This part joins a robot's tool face to the bracket of a 6 kg welding head. The bracket covers the tool face's own screws, so it can't be bolted there directly.

Tool face side, to ISO 9409-1-40-4-M6: 25 mm recess 6 mm deep, four M6 on 40 mm at 45°, and a 6 mm pin standing out 6 mm, 20 mm from the centre in the plane in which the wrist bends. The flange is 82 mm across.

Bracket side, from the same centre: four M6 screws at ±28 in the plane in which the wrist bends and ±14 across it, and two 5 mm pins at ±31 on the centre line, pressed in here.

Worst loads are 73 N m of bending, in any direction, and 23 N m of twist. The head must come back to the same place after removal. One per robot, 200 a year.

Two screw patterns have to share one disc without meeting. The tool face's screws go in first and sink below the surface; the bracket then covers them.

I turn the disc from 6061-T6, 82 mm across like the flange and 12 mm thick, with its 5 mm spigot in the same piece. The spigot is 0.03 mm under the recess and centres the part. Counterbores 6.5 mm deep hide the M6 heads and leave 5.5 mm under them.

The bracket's M6 threads run through the full 12 mm. Bending across the narrow side loads a pair of them with 73 / 0.028 / 2 = 1,300 N each, which is little for aluminium threads.

One through hole of 6 mm takes the flange's pin and sets the angle. The two 5 mm holes for the bracket's pins are reamed 6 mm deep; 62 mm apart, they keep the head's angle when it is refitted.

The model, in build123d:

```python
"""Head adapter."""

import math
from collections import namedtuple
from types import SimpleNamespace as Sizes
from build123d import *

FLANGE_X = 115  # wrist centre to the tool face
LEAD_IN = 0.5  # chamfer at seats and spigots
FIT = 0.03  # what a spigot is smaller than its H7 seat
PITCH = {3: 0.5, 4: 0.7, 5: 0.8, 6: 1, 8: 1.25, 10: 1.5, 12: 1.75, 16: 2}
CORE_HOLE = {3: 2.5, 4: 3.3, 5: 4.2, 6: 5, 8: 6.8, 10: 8.5, 12: 10.2, 16: 14}
CLEAR = {3: 3.4, 4: 4.5, 5: 5.5, 6: 6.6, 8: 9, 10: 11}
SINK = {3: 6.5, 4: 8, 5: 10, 6: 11, 8: 15, 10: 18}  # counterbores for ISO 4762
Bolts = namedtuple("Bolts", "circle count m")


def ring(circle, count, start=0.0, about=(0, 0)):
    """Points evenly spaced on a circle."""
    turns = [math.radians(start + 360 * k / count) for k in range(count)]
    return [(about[0] + circle / 2 * math.cos(t), about[1] + circle / 2 * math.sin(t)) for t in turns]


def bolt_ring(bolts):
    return ring(bolts.circle, bolts.count, 180 / bolts.count)


def grid(xs, ys):
    return [(x, y) for x in xs for y in ys]


def side(way, at, about=(0, 0)):
    """The face that looks along way ("+X" to "-Z") at that coordinate; about is its origin in the other two.
    Its own x is the piece's x (on an X face: y), and its y follows from its normal."""
    k = "XYZ".index(way[1])
    origin, normal = list(about), [0, 0, 0]
    origin.insert(k, at)
    normal[k] = int(way[0] + "1")
    return Plane(origin, (0, 1, 0) if k == 0 else (1, 0, 0), normal)


def outline(corners):
    """A face from corners (x, y) or (x, y, radius)."""
    face = Face(Wire.make_polygon([c[:2] for c in corners]))
    for x, y, r in (c for c in corners if len(c) > 2 and c[2]):
        face = face.fillet_2d(r, [min(face.vertices(), key=lambda v: math.hypot(v.X - x, v.Y - y))])
    return face if face.normal_at().Z > 0 else -face


def prism(corners, plane, height, taper=0):
    face = plane * outline(corners)
    return Solid.extrude_taper(face, plane.z_dir * height, taper) if taper else Solid.extrude(face, plane.z_dir * height)


def spun(profile, plane=Plane.XY):
    """A solid of revolution about the plane's normal, from corners (r, z) or (r, z, radius)."""
    return plane.location * Solid.revolve(Plane.XZ * outline(profile), 360, Axis.Z)


def steps(*rounds, bore=0, edge=LEAD_IN):
    """Profile of a turned piece from its diameters (d, from, to), with the outer corners chamfered.
    bore: one diameter, or diameters given like the outer ones."""
    inner = bore if isinstance(bore, list) else [(bore, rounds[0][1], rounds[-1][2])]
    sharp = [(d / 2, z) for d, *ends in rounds for z in ends] + [(d / 2, z) for d, *ends in inner for z in ends][::-1]
    profile = []
    for a, b, c in zip(sharp[-1:] + sharp, sharp, sharp[1:] + sharp[:1]):
        convex = (b[0] - a[0]) * (c[1] - b[1]) > (b[1] - a[1]) * (c[0] - b[0])
        size = min(edge, math.dist(a, b) / 2.5, math.dist(b, c) / 2.5)
        toward = lambda p: tuple(u + (v - u) * size / math.dist(b, p) for u, v in zip(b, p))
        profile += [toward(a), toward(c)] if convex and b[0] and size else [b]
    return profile


def turn(profile):
    """Revolves a profile about z, in the part that is being built."""
    revolve(Plane.XZ * outline(profile), Axis.Z)


Cut = namedtuple("Cut", "kind name plane at d depth stock core island edge pitch", defaults=(0, 0, 0, 0, 0))


def drilled(name, plane, at, d, depth, stock=0):
    return Cut("drill", name, plane, at, d, depth, stock)


def tapped(name, plane, at, m, depth, pitch=0):
    return Cut("tap", name, plane, at, m, depth, core=m - pitch if pitch else CORE_HOLE[m], pitch=pitch or PITCH[m])


def reamed(name, plane, at, d, depth):
    return Cut("ream", name, plane, at, d, depth, edge=0.3)


def sunk(name, plane, at, d, depth, stock=0):
    """A counterbore or spot face."""
    return Cut("sink", name, plane, at, d, depth, stock)


def hole_depth(cut):
    """Depth of the drill's full diameter."""
    return cut.depth + {"tap": 2 * cut.pitch, "ream": 1.5}.get(cut.kind, 0)


def cutters(cut):
    if cut.kind == "pocket":
        return [prism(cut.at, cut.plane.offset(-cut.depth), cut.depth + cut.stock)]
    r, inner = cut.d / 2, cut.island / 2
    mouth = [(r + cut.edge, 0), (r, -cut.edge)] if cut.edge else [(r, cut.stock)]
    if cut.kind in ("bore", "sink", "back"):
        profile = [(inner, mouth[0][1]), *mouth, (r, -cut.depth), (inner, -cut.depth)]
    else:
        small, deep = {"tap": cut.core / 2, "ream": r - 0.1, "drill": r}[cut.kind], hole_depth(cut)
        wall = [(r, -cut.depth)] + [(small, -cut.depth), (small, -deep)] * (small < r)
        profile = [(0, mouth[0][1]), *mouth, *wall, (0, -deep - 0.6 * small)]
    tool = spun(profile)
    return [cut.plane.location * Pos(x, y) * tool for x, y in cut.at]


def machine(*cuts):
    """Takes machined features off the part that is being built."""
    for cut in cuts:
        remove(*cutters(cut))


def remove(*solids):
    add(list(solids), mode=Mode.SUBTRACT, clean=False)


J6_OUT = 103
ISO_FACE = Sizes(bolts=Bolts(40, 4, 6), recess=25, deep=6, dowel=6)
FLANGE = Sizes(d=82, length=24, skirt=76, web=FLANGE_X - J6_OUT, sink=6)
ADAPTER = Sizes(d=FLANGE.d, t=12, screws=grid((-28, 28), (-14, 14)), dowels=grid((-31, 31), (0,)), dowel=5)
ADAPTER_PROFILE = steps((ISO_FACE.recess - FIT, -5, 0), (ADAPTER.d, 0, ADAPTER.t))
ADAPTER_TOP = side("+Z", ADAPTER.t)
ADAPTER_CUTS = [sunk("counterbores", ADAPTER_TOP, bolt_ring(ISO_FACE.bolts), SINK[6], 6.5), drilled("bolt holes", ADAPTER_TOP, bolt_ring(ISO_FACE.bolts), CLEAR[6], ADAPTER.t + 1),
                reamed("dowel hole", ADAPTER_TOP, [(ISO_FACE.bolts.circle / 2, 0)], ISO_FACE.dowel, ADAPTER.t + 1), tapped("bracket threads", ADAPTER_TOP, ADAPTER.screws, 6, ADAPTER.t + 2),
                reamed("bracket dowel holes", ADAPTER_TOP, ADAPTER.dowels, ADAPTER.dowel, 6)]

with BuildPart() as part:
    turn(ADAPTER_PROFILE)
    machine(*ADAPTER_CUTS)

result = part.part
```
